Where a servomotor's power lead enters, its cores need a sealed, insulating cover. Datum: the flat top of the motor's housing and the middle of the cover's footprint; the lead leaves to the front.
- Two M2.5 x 20 screws, 17.5 mm apart and 2.5 mm ahead of the middle, reach 4 mm into the housing.
- Gland for the 8 mm lead: thread M12 x 1, 3.8 mm long, hexagon 14.5 mm, axis 9.5 mm above the housing.
- Under the cover, behind the middle: a 5 x 6.4 mm opening for three phase cores (6.8 mm to one side, 5.1 mm back), and an earth screw with a ring terminal, 6.4 mm high (6.2 mm to the other side, 5.3 mm back).
- Silicone gasket, 1 mm thick, to be squeezed by a quarter.
- Height available: 25 mm.
- 230 V, IP54, housing at 85 °C for years. 20,000 a year.

PBT with 30% glass, in a V-0 grade because the ordinary one burns, insulates, resists flame and stays stiff at 85 °C, and a mould makes the whole box in one shot. It measures 23 x 22.4 x 18.5 mm.

Plastic creeps under a screw, and the gasket would then go slack. So the box is moulded round two brass sleeves in 3.5 mm holes, which carry the clamping force down to the housing. The heads sit in recesses 2.5 mm deep. That leaves 16 mm under them, and a 20 mm screw reaches the 4 mm asked.

A lip, 0.8 mm wide, stands on the housing all round. The rebate inside it is 0.75 mm deep, so the 1 mm gasket is squeezed by a quarter however hard the screws are turned.

Walls are 2.3 mm. The front is 3 mm plus a raised panel of 0.4 mm, because it holds the gland: 3.4 mm gives just over three turns of M12 x 1. The tall walls have 0.6° of draft, and a slide forms the front panel.

The model, in CadQuery:

```python
"""Cable box."""

import math
import cadquery as cq

FRAME = 60
SLIGHT_DRAFT = 0.6
MOULD_R = 0.5
BOX_W, BOX_L, BOX_TOP, BOX_AT, BOX_EDGE = 23, 22, 48.5, 43, 1
BOX_WALL, BOX_FRONT_WALL, BOX_LIP, BOX_R = 2.3, 3, 0.8, 1  # the lip stands on the housing all round, outside the gasket
BOX_PANEL_W, BOX_PANEL_T = 19.6, 0.4
BOX_SCREW_PITCH, BOX_SCREW_AT, BOX_RECESS_D, BOX_RECESS_H = 17.5, 40.5, 5, 2.5
LIMITER_OD = 3.5
GASKET_FITTED = 0.75
BOX_H = BOX_TOP - FRAME / 2
BOX_FRONT_AT = BOX_AT - BOX_L / 2 - BOX_PANEL_T
POWER_LEAD_HEIGHT = 39.5
POWER_GLAND_D = 12
POWER_GLAND_L = 3.8
BOX_SCREW_PLACES = [(side * BOX_SCREW_PITCH / 2, BOX_SCREW_AT - BOX_AT) for side in (-1, 1)]


def lean(height, draft):
    return height * math.tan(math.radians(draft))


def box_blank():
    """The cable box's outside: the origin is the middle of its rim, the gland's panel faces -y."""
    rim = cq.Sketch().rect(BOX_W, BOX_L).vertices().chamfer(BOX_EDGE).reset()
    blank = (
        cq.Workplane("XY")
        .placeSketch(rim)
        .extrude(BOX_H, taper=SLIGHT_DRAFT)
        .faces(">Z")
        .edges()
        .fillet(0.5)
    )
    panel = (
        cq.Workplane("XZ", origin=(0, -BOX_L / 2 - BOX_PANEL_T, 0))
        .center(0, (BOX_H - 0.5) / 2)
        .rect(BOX_PANEL_W, BOX_H - 0.5)
        .extrude(-BOX_WALL)
    )
    return blank.union(panel)


def box_inside(wall, front_wall, corner):
    """What a wall of that thickness leaves free round the box."""
    return (
        cq.Sketch()
        .push([(0, (front_wall - wall) / 2)])
        .rect(BOX_W - 2 * wall, BOX_L - wall - front_wall)
        .reset()
        .vertices()
        .fillet(corner)
        .reset()
    )


def box_room():
    """The room in the box, and the rebate for the gasket."""
    room = (
        cq.Workplane("XY")
        .placeSketch(box_inside(BOX_WALL, BOX_FRONT_WALL, BOX_R))
        .extrude(BOX_H - BOX_WALL, taper=SLIGHT_DRAFT)
        .faces(">Z")
        .edges()
        .fillet(MOULD_R)
    )
    sleeve_r = LIMITER_OD / 2 + BOX_WALL
    sleeve = cq.Solid.makeCone(sleeve_r, sleeve_r + lean(BOX_H, SLIGHT_DRAFT), BOX_H)
    for x, y in BOX_SCREW_PLACES:
        room = room.cut(cq.Workplane(obj=sleeve).translate((x, y, 0)))

    sleeve_lips = (
        cq.Workplane("XY")
        .pushPoints([(x + math.copysign(LIMITER_OD / 2, x), y) for x, y in BOX_SCREW_PLACES])
        .slot2D(2 * LIMITER_OD + 2 * BOX_LIP, LIMITER_OD + 2 * BOX_LIP)
        .extrude(GASKET_FITTED)
    )
    rebate = (
        cq.Workplane("XY")
        .placeSketch(box_inside(BOX_LIP, BOX_LIP, BOX_R))
        .extrude(GASKET_FITTED)
        .cut(sleeve_lips)
    )
    return room.union(rebate)


screw_holes = cq.Workplane("XY").pushPoints(BOX_SCREW_PLACES).circle(LIMITER_OD / 2).extrude(BOX_H)

# recesses for the screw heads, open to the sides
recesses = (
    cq.Workplane("XY")
    .workplane(offset=BOX_H - BOX_RECESS_H)
    .pushPoints([(x + math.copysign(BOX_RECESS_D / 2, x), y) for x, y in BOX_SCREW_PLACES])
    .slot2D(2 * BOX_RECESS_D, BOX_RECESS_D)
    .extrude(BOX_RECESS_H)
)

gland = (
    cq.Workplane("XZ", origin=(0, BOX_FRONT_AT - BOX_AT, BOX_H - BOX_TOP + POWER_LEAD_HEIGHT))
    .circle(POWER_GLAND_D / 2)
    .extrude(-POWER_GLAND_L)
)

result = box_blank().cut(box_room()).cut(screw_holes).cut(recesses).cut(gland)
```
